- Joins a thin drive tube to a universal joint under a picking robot; yearly need 300.
- Datum: the joint's centre, with positions in mm up the shaft.
- Joint hub: 12 mm bore from 12.5 to 26, slit and clamped by one M4 screw, which grips about 15 N m. Nothing may enter the joint below 12.5.
- The hub has a keyway for a 4 x 4 x 10 key, which only sets the hub's angle on the shaft.
- Tube: stainless, 15 mm outside, 13 mm inside, starting at 43.
- Torque up to 7.7 N m, reversing, at up to 1,880 rpm.
- Washed daily, uncovered.

The clamp holds twice the torque, so this part needs a true journal more than hardness. Stainless 304 matches the tube for welding and stands the water.

It is a turned pin in three steps, 42 mm long. The journal is 11.99 mm across and 13 mm long, from 13 to 26; it fills the hub and stops 0.5 mm short of the joint's throat. At 7.7 N m its plain section sees 23 MPa. A key seat 2.5 mm deep sets the angle and carries no planned torque.

Next comes a 15 mm land, 17 mm long. Its lower shoulder meets the hub's face, and its length keeps the weld's heat and distortion away from the clamped journal. A 12.9 mm plug, 12 mm long, centres the tube, whose outside lies flush with the land for an even weld.

The model, in CadQuery:

```python
"""Shaft end. Z runs up the shaft from the journal's tip, which lies 13 above the joint's centre."""

import cadquery as cq

SEAT = 0.01  # the journal's play in the hub's bore, across the diameter
LEAD_IN = 0.5

SHAFT_TUBE_D, SHAFT_TUBE_WALL = 15, 1
SHAFT_JOURNAL, SHAFT_LAND = 13, 30  # from the lower end's tip
SHAFT_PLUG_D, SHAFT_PLUG = SHAFT_TUBE_D - 2 * SHAFT_TUBE_WALL - 0.1, 12

# A DIN 6885 A key on the +X side of a shaft, from z on.
# clocks a yoke, whose clamp carries the torque
KEY_SHAFT, KEY_WIDTH, KEY_HEIGHT, KEY_LENGTH, KEY_SUNK, KEY_Z = 12, 4, 4, 10, 2.5, 1.5

# the step down to the plug is too low for the full lead-in
LAND_EDGE = min(LEAD_IN, 0.4 * (SHAFT_TUBE_D - SHAFT_PLUG_D) / 2)

journal = (
    cq.Workplane("XY")
    .circle((KEY_SHAFT - SEAT) / 2)
    .extrude(SHAFT_JOURNAL)
    .faces("<Z").edges().chamfer(LEAD_IN)
)

land = (
    cq.Workplane("XY", origin=(0, 0, SHAFT_JOURNAL))
    .circle(SHAFT_TUBE_D / 2)
    .extrude(SHAFT_LAND - SHAFT_JOURNAL)
    .faces("<Z").edges().chamfer(LEAD_IN)
    .faces(">Z").edges().chamfer(LAND_EDGE)
)

plug = (
    cq.Workplane("XY", origin=(0, 0, SHAFT_LAND))
    .circle(SHAFT_PLUG_D / 2)
    .extrude(SHAFT_PLUG)
    .faces(">Z").edges().chamfer(LEAD_IN)
)

key_seat = (
    cq.Workplane("YZ", origin=(KEY_SHAFT / 2 - KEY_SUNK, 0, KEY_Z + KEY_LENGTH / 2))
    .slot2D(KEY_LENGTH, KEY_WIDTH, 90)
    .extrude(KEY_HEIGHT)
)

result = journal.union(land).union(plug).cut(key_seat)
```
